Please design the front fairing of a small outdoor rover, 200 a year. It covers the front of the body and leaves the camera's view open. It needn't seal, but it must take sun, rain and knocks up to the rover's weight, 118 N.

Datum: the floor under the body's middle; x sideways, y rearward, z up.

- Deck underside at z 198, edges at x ±91.5 and y -129, front corners rounded 36.5, with M4 screws at x ±30, y -122 and x ±80, y -107.
- Seven deck nuts at y -107, 18 apart about the middle; their screws reach down to z 190.
- Electronics housing passing through: x ±70, top z 175.5, upper corners bevelled 17.5; within x ±17 it rises to z 177 behind y -86.
- Camera at y -98, z 156.5, looking forward and 12° down, with a 170° lens.
- A 5 mm bar at z 188.5 to 193.5 swings ±5.3° about x 0, y -87. Its arms reach x ±124, and its hub is 26 across. Its pin holds a 15 mm washer, underside at z 187, and an M5 nut, and ends at z 180.
- The frame's side walls start at y -62.3.

The shape has to pass round a housing, a moving bar and a camera view, and 200 a year doesn't pay for a mould. I print it in ASA, which stands sunlight, on its flat top face.

The top carries four holes, 5.6 mm wide and 8 deep, for M4 heat-set inserts. Common M4 inserts want that width; a 5 mm hole would be 0.6 mm too tight, and its plastic could well up or split as the insert goes in. Behind y -101.5 the top drops to z 186.5. That leaves 2 mm under the bar and 0.5 mm under its washer, and this slot needs print support. A pocket of the same depth clears the deck nuts' screws, and a deeper one the bar's pin.

The opening for the housing is 0.5 mm larger all round. Two cheeks come down beside it. The front slopes back from a brow at z 184.5, and a hollow with 42 mm corners opens the view round the camera. It doesn't open all of it: the brow's lower edge, at y -127 and z 180, stands less than 40° above level, so the nose shows in the upper corners of a 170° picture. The deck's own edge stands little over 50° above level, so no nose under it clears this lens. So I ask the camera's designer for a lens that sees no more than 90° from corner to corner. Looking 12° down, it sees at most 45 - 12 = 33° above level, which passes under the brow. The price is a narrower picture. The rear face stops at y -63, just short of the frame.

The part in CadQuery (millimetres):

```python
"""Nose."""

import cadquery as cq

BEAM_Y = -87
SIDES = (1, -1)
SHEET = 2
DECK_TOP = 200
BODY_X = 93
FRONT_Y = -130.5
CORNER_R = 38
DECK_Z = DECK_TOP - SHEET
SEAM = 0.5
GRID_X = 18
FRONT_ROW_Y = -107
NOSE_SCREWS = [(s * x, y) for x, y in ((30, -122), (80, FRONT_ROW_Y)) for s in SIDES]
AXLE_LENGTH = 18
NOSE_REAR_Y, BROW_Z, CHIN_Y, CHIN_Z, CHEEK_Z = -63, 184.5, -73, 113, 121
SCOOP_Y, SCOOP_X, SCOOP_TOP, SCOOP_R, SCOOP_BLEND = -86, 88, 180, 42, 18
SLOT_Y, SLOT_Z, SLOT_R = -101.5, 186.5, 3
TONGUE_X = 70
TONGUE_TOP = 175.5
TONGUE_BEVEL = 17.5
HOOD_X, HOOD_Z = 17, 177  # thicker roof over the camera


def block(xs, ys, zs):
    """A block between two values on each axis."""
    return (
        cq.Workplane("XY")
        .box(xs[1] - xs[0], ys[1] - ys[0], zs[1] - zs[0], centered=False)
        .translate((xs[0], ys[0], zs[0]))
    )


def insert_holes(z, spots, size, depth):
    """Holes for common heat-set inserts, 5.6 wide for M4."""
    return cq.Workplane("XY", origin=(0, 0, z)).pushPoints(spots).circle(1.4 * size / 2).extrude(depth)


def scoop():
    """The hollow under the nose's brow."""
    return (
        block((-SCOOP_X, SCOOP_X), (SCOOP_Y - 60, SCOOP_Y), (60, SCOOP_TOP))
        .edges("|Y and >Z").fillet(SCOOP_R)
        .faces(">Y").edges("not <Z").fillet(SCOOP_BLEND)
    )


def undercut():
    """The slope under the nose, cut across the body."""
    slope = (CHIN_Y - FRONT_Y) / (BROW_Z - CHIN_Z)
    return (
        cq.Workplane("YZ")
        .polyline([
            (FRONT_Y - 10 * slope, BROW_Z + 10),
            (CHIN_Y + 10 * slope, CHIN_Z - 10),
            (FRONT_Y - 20, CHIN_Z - 10),
            (FRONT_Y - 20, BROW_Z + 10),
        ])
        .close()
        .extrude(BODY_X + 1, both=True)
    )


def tongue(more):
    """The box where it passes through the nose."""
    x, top, bevel = TONGUE_X + more, TONGUE_TOP + more, TONGUE_BEVEL + 0.6 * more
    return (
        cq.Workplane("XZ")
        .polyline([(x, 100), (x, top - bevel), (x - bevel, top), (bevel - x, top), (-x, top - bevel), (-x, 100)])
        .close()
        .extrude(-FRONT_Y)
    )


nose = (
    block((-BODY_X, BODY_X), (FRONT_Y, NOSE_REAR_Y), (CHIN_Z, DECK_Z))
    .edges("|Z and <Y").fillet(CORNER_R)
    .cut(undercut())
    .cut(scoop())
)
nose = (
    nose.faces("%PLANE")
    .filter(lambda f: -0.9 < f.normalAt().z < -0.2)
    .edges("not <Z")
    .fillet(2)
)
for s in SIDES:
    cheek = (
        cq.Workplane("XZ")
        .polyline([
            (s * (TONGUE_X + 6), CHIN_Z),
            (s * BODY_X, CHEEK_Z),
            (s * (BODY_X + 1), CHEEK_Z),
            (s * (BODY_X + 1), CHIN_Z),
        ])
        .close()
        .extrude(-FRONT_Y)
    )
    nose = nose.cut(cheek)
nose = nose.faces(">Z").edges("not >Y").chamfer(1)

slot = (
    cq.Workplane("YZ")
    .moveTo(SLOT_Y, DECK_TOP)
    .lineTo(SLOT_Y, SLOT_Z + SLOT_R)
    .tangentArcPoint((SLOT_R, -SLOT_R))
    .lineTo(0, SLOT_Z)
    .lineTo(0, DECK_TOP)
    .close()
    .extrude(BODY_X + 1, both=True)
)

result = (
    nose.cut(tongue(SEAM))
    .cut(slot)
    .cut(block((-3.4 * GRID_X, 3.4 * GRID_X), (FRONT_ROW_Y - 6, SLOT_Y + 4), (SLOT_Z, DECK_TOP)))  # room under the front row of nuts
    .cut(block((-7, 7), (BEAM_Y - 6.5, 0), (DECK_Z - AXLE_LENGTH - 1, DECK_TOP)))  # room for the beam's locknut
    .cut(block((-HOOD_X - SEAM, HOOD_X + SEAM), (SCOOP_Y - SEAM, 0), (TONGUE_TOP, HOOD_Z + SEAM)))
    .cut(insert_holes(DECK_Z - 8, NOSE_SCREWS, 4, 8))
)
```
